- First driving gear of a two-stage gearbox; it sits on the overhung end of the input shaft.
- Shaft: ground seat of 28 mm with an 8 x 7 x 25 key standing 3 mm proud. There are 30 mm between the shoulder and the circlip.
- Meshes at 90 mm centres with a wheel of 59 teeth, module 2, 20° pressure angle, 17.15° right-hand helix, no profile shift, 26 mm wide and centred on the same plane.
- Wanted ratio: 2.185.
- Peak 65 Nm, at 1,400 rpm in both directions, splashed with oil.
- The shop can't finish flanks after hardening.
- 1,500 a year.

The ratio asks for 59/2.185 = 27 teeth, left-handed to suit the wheel. With the flanks left as hobbed, the hardening must not distort them, so the steel is 31CrMoV9, nitrided without a quench. The bore is ground last, true to the teeth.

The pinion fills the 30 mm between shoulder and circlip, so it needs no spacer, and it overlaps the wheel by 2 mm at each side. The wheel's full width stays in mesh when end play shifts the shafts.

The tooth roots lie on 51.5 mm. Over the keyway's corners that leaves a rim of about 8 mm, four times the module, so a separate keyed gear is sound here. The key bears 4,650 N/(3 × 17 mm) = 91 MPa. Tooth ends are chamfered 1 mm.

The model, in build123d:

```python
"""Input pinion."""

from math import acos, atan, cos, degrees, pi, radians, sin, tan
from build123d import *

CENTRES = 90
GASKET_GAP = 0.5
PINION_1, WHEEL_1 = (2, 27, 30, -1, 0), (2, 59, 26, 1, 0)
PINION_2, WHEEL_2 = (2.5, 16, 54, 1, 0.35), (2.5, 54, 50, -1, -0.35)
HELIX = {a[0]: degrees(acos(a[0] * (a[1] + b[1]) / 2 / CENTRES)) for a, b in ((PINION_1, WHEEL_1), (PINION_2, WHEEL_2))}
PRESSURE_ANGLE, TOOTH_CHAMFER = 20, 1
BACKLASH = 0.08  # off each gear; the pinions' crowning and tip relief of 0.01 are not drawn
MESH_1 = 18
PINION_KEY = (8, 7, 25, 4, 3.3)
COVER_L = 109
JOINT = COVER_L + GASKET_GAP
INPUT_Z = 9 - JOINT
CHAMFER = 1
INPUT_KEYS = [(PINION_KEY, 28, MESH_1 - INPUT_Z)]  # key, seat diameter, middle


def polar(r, angle, about=(0, 0)):
    return about[0] + r * cos(radians(angle)), about[1] + r * sin(radians(angle))


UP = (Align.CENTER, Align.CENTER, Align.MIN)


def turned(points, mode=Mode.ADD):
    """A body of revolution from (radius, z) points."""
    with BuildSketch(Plane.XZ) as section:
        Polygon(*points, align=None)
    return revolve(section.sketch, Axis.Z, mode=mode)


def pitch_radius(gear):
    return gear[0] * gear[1] / 2 / cos(radians(HELIX[gear[0]]))


def lead(gear):
    return gear[3] * 2 * pi * pitch_radius(gear) / tan(radians(HELIX[gear[0]]))


def gear_profile(gear, hub=(0, 0)):
    """Outside of a gear blank, from the face without a hub."""
    tip, width = pitch_radius(gear) + gear[0] * (1 + gear[4]), gear[2]
    rim = [(tip - TOOTH_CHAMFER, 0), (tip, TOOTH_CHAMFER), (tip, width - TOOTH_CHAMFER), (tip - TOOTH_CHAMFER, width)]
    r, end = hub[0] / 2, width + hub[1]
    return rim + [(r + 1, width), (r, width + 1), (r, end - CHAMFER), (r - CHAMFER, end)] * bool(r)


def teeth(gear):
    """Involute helical teeth from z = 0 to the face width, one of them on +X at z = 0."""
    module, count, width, _, shift = gear
    r = pitch_radius(gear)
    angle = atan(tan(radians(PRESSURE_ANGLE)) / cos(radians(HELIX[module])))
    base, root, tip = r * cos(angle), r + (shift - 1.25) * module, r + (shift + 1.05) * module
    start = max(base, root + 0.45 * module)
    half = lambda radius: degrees((pi / 2 + 2 * shift * tan(radians(PRESSURE_ANGLE))) / count - BACKLASH / 2 / r + tan(angle) - angle - tan(acos(base / radius)) + acos(base / radius))
    flank = [(root + up * module, half(start) + degrees((out + 1.3 / count) * module / root)) for up, out in ((0, 0.29), (0.12, 0.07))]  # the hob's root radius
    flank += [(radius, half(radius)) for radius in (start + (tip - start) * k / 5 for k in range(6))]
    with BuildSketch(mode=Mode.PRIVATE) as section:
        with BuildLine():
            for turn in (360 * k / count for k in range(count)):
                rise = Spline([polar(radius, turn - a) for radius, a in flank])
                fall = Spline([polar(radius, turn + a) for radius, a in flank])
                Line(rise @ 1, fall @ 1)
                Line(fall @ 0, polar(root, turn + 360 / count - flank[0][1]))
        make_face()
    return Solid.extrude_linear_with_rotation(section.face(), (0, 0, 0), (0, 0, width), 360 * width / lead(gear))


gear = PINION_1
hub = (0, 0)
d = INPUT_KEYS[0][1]
key = PINION_KEY

with BuildPart() as part:
    length, r, c = gear[2] + hub[1], d / 2, CHAMFER
    turned([(r + c, 0), *gear_profile(gear, hub), (r + c, length), (r, length - c), (r, c)])
    with BuildPart(mode=Mode.INTERSECT):
        add(teeth(gear))
        if hub[1]:
            with Locations((0, 0, gear[2])):
                Cylinder(hub[0] / 2 + 2, hub[1], align=UP)
    Box(r + key[4], key[0], length, align=(Align.MIN, Align.CENTER, Align.MIN), mode=Mode.SUBTRACT)

result = part.part
```
